For a toddler's robot we want a butterfly that slides and spins on one leg, 60,000 a year.

It is threaded over the top of an 8.5 mm rod with a collar of 11.2 mm, and comes to rest on a lower collar of 14.4 mm. The other leg has similar loose figures, so keep within 22 mm of the rod's axis. Another figure lies on top of the butterfly and slides up the leg with it.

The safety rule to watch is the small-parts cylinder, 31.7 mm across: the butterfly may not fit it in any position, even when it is off the leg. A child may pull it along the leg with 90 N. It should read as a butterfly from above and from below, and it will be sucked.

A butterfly is wide but short, so the cylinder sets its length. The wings span 38 mm. Across them the body is the longest feature, and I make it 32 mm, since a shorter one would let the figure slip in edgeways. That leaves only 0.3 mm, so the moulded length has to be checked.

Four round wings, two of 15.6 mm and two of 13 mm, blend into a 5.4 mm wide body. Rims are 5.4 mm thick and rounded for the mouth. Inside them the plate is only 1.2 mm, which keeps sink marks away, and raised spots mark the wings on both faces.

The bore of 11.6 mm passes the upper collar and stops on the lower one, where a narrow bead carries it. Coloured ABS needs no paint. Both faces are the same, so a flat two-plate mould makes it. The sides of the sunk fields, 2.1 mm deep, and of the spots have 1 degree of draft, since square ones would drag on the steel.

CAD program (CadQuery, mm):

```python
"""Butterfly ring."""

import math

import cadquery as cq

LEAD_IN = 0.4  # the chamfer at both mouths of the bore
LOW_COLLAR_R = 7.2
RING_T, RING_WEB, RING_RIM, RING_EDGE, RING_BORE_R, RING_HUB_R, RING_HUB_T = 5.4, 1.2, 1.9, 1.5, 5.8, 8.8, 4
RING_BEAD_R, RING_GROOVE, RING_RECESS_R = 6.6, 0.4, LOW_COLLAR_R + 0.5  # a ring rests on its bead, with the leg's collar loose in its recess
VEIN_W, VEIN_H, SPOT_R = 1, 0.8, 2.6
BUTTERFLY_WINGS = [(11.6, 47, 6.5), (13, 120, 7.8)]  # distance, angle from the tail, radius
BUTTERFLY_BODY = (1.5, 32, 5.4)  # centre, length, width
SIDES = (-1, 1)
BLEND = 0.8  # radius of the outline's inside corners


def pad(outline, height, edge):
    """A drafted block on z = 0 with a rounded top edge."""
    return outline.extrude(height, taper=1).faces(">Z").edges().fillet(edge)


def ring(outline, fields, veins):
    """A flat figure about z = 0 with a rounded rim, sunk fields with low veins on both faces, and a hub that hangs loosely on a leg."""
    sunk = fields.cut(cq.Workplane().circle(RING_HUB_R).extrude(1)).faces("<Z").vals()
    # fields widen and veins narrow toward the face, for draft
    pockets = (
        cq.Workplane()
        .newObject([blended(field, -0.5).translate(cq.Vector(0, 0, RING_WEB / 2)) for field in sunk])
        .extrude(RING_T, taper=-1)
    )
    face = RING_HUB_T / 2
    bore = (
        cq.Workplane("XZ")
        .polyline([
            (0, 0),
            (RING_BORE_R, 0),
            (RING_BORE_R + 0.03 * (1 - LEAD_IN / face), face - LEAD_IN),
            (RING_BORE_R + 0.03 + LEAD_IN, face),
            (RING_BEAD_R, face),
            (RING_BEAD_R + 0.1, face - RING_GROOVE),
            (RING_RECESS_R, face - RING_GROOVE),
            (RING_RECESS_R + 0.6, RING_T),
            (0, RING_T),
        ])
        .close()
        .revolve(360, (0, 0, 0), (0, 1, 0))
    )
    half = pad(outline, RING_T / 2, RING_EDGE).cut(pockets).union(veins).cut(bore)
    return half.mirror("XY", union=True)


def blended(face, radius):
    """The face with its inside corners rounded, or with a negative radius its outside corners."""
    return cq.Face.makeFromWires(face.outerWire().offset2D(radius)[0].offset2D(-radius)[0])


def pair(far, angle):
    """The points on both sides at a distance from the centre and an angle from the tail."""
    a = math.radians(angle)
    return [(s * far * math.sin(a), -far * math.cos(a)) for s in SIDES]


def inside_corner(c1, r1, c2, r2):
    """The ends of the arc that rounds the corner between two circles, on the right as seen from the first to the second."""
    d = c2 - c1
    u = d.normalized()
    along = (d.Length**2 + (r1 + BLEND) ** 2 - (r2 + BLEND) ** 2) / (2 * d.Length)
    aside = math.sqrt((r1 + BLEND) ** 2 - along**2)
    c = c1 + u * along + cq.Vector(u.y, -u.x) * aside
    return [c1 + (c - c1) * (r1 / (r1 + BLEND)), c2 + (c - c2) * (r2 / (r2 + BLEND))]


centre, length, width = BUTTERFLY_BODY
hub_r = RING_HUB_R + 1.5
head_y, tail_y = centre + (length - width) / 2, centre - (length - width) / 2
(low, low_r), (high, high_r) = [(cq.Vector(*pair(far, angle)[1]), r) for far, angle, r in BUTTERFLY_WINGS]
neck_x = width / 2 + BLEND
neck_y = math.sqrt((hub_r + BLEND) ** 2 - neck_x**2)

# where the arcs of the right side meet, from the tail to the neck
right = [
    *inside_corner(cq.Vector(0, tail_y), width / 2, low, low_r),
    *inside_corner(low, low_r, high, high_r),
    *inside_corner(high, high_r, cq.Vector(0, 0), hub_r),
    cq.Vector(neck_x, neck_y) * (hub_r / (hub_r + BLEND)),
    cq.Vector(width / 2, neck_y),
]
left = [cq.Vector(-p.x, p.y) for p in reversed(right[:-1])]
outline = (
    cq.Workplane()
    .moveTo(width / 2, neck_y)
    .lineTo(width / 2, head_y)
    .tangentArcPoint((-width / 2, head_y), relative=False)
    .lineTo(-width / 2, neck_y)
)
for p in left + right:
    outline = outline.tangentArcPoint(p, relative=False)
outline = outline.close()

fields = cq.Workplane().center(0, centre).slot2D(length - 2 * RING_RIM, width - 2 * RING_RIM, 90).extrude(1)
for far, angle, r in BUTTERFLY_WINGS:
    fields = fields.union(cq.Workplane().pushPoints(pair(far, angle)).circle(r - RING_RIM).extrude(1))

low_spots, high_spots = [pair(far + 1, angle) for far, angle, r in BUTTERFLY_WINGS]
spot_h = RING_WEB / 2 + VEIN_H
spots = (
    cq.Workplane()
    .pushPoints(high_spots)
    .circle(SPOT_R)
    .extrude(spot_h, taper=1)
    .cut(cq.Workplane().pushPoints(high_spots).circle(SPOT_R - VEIN_W).extrude(spot_h, taper=-1))
    .union(cq.Workplane().pushPoints(low_spots).circle(SPOT_R / 2).extrude(spot_h, taper=1))
)

result = ring(outline, fields, spots)
```
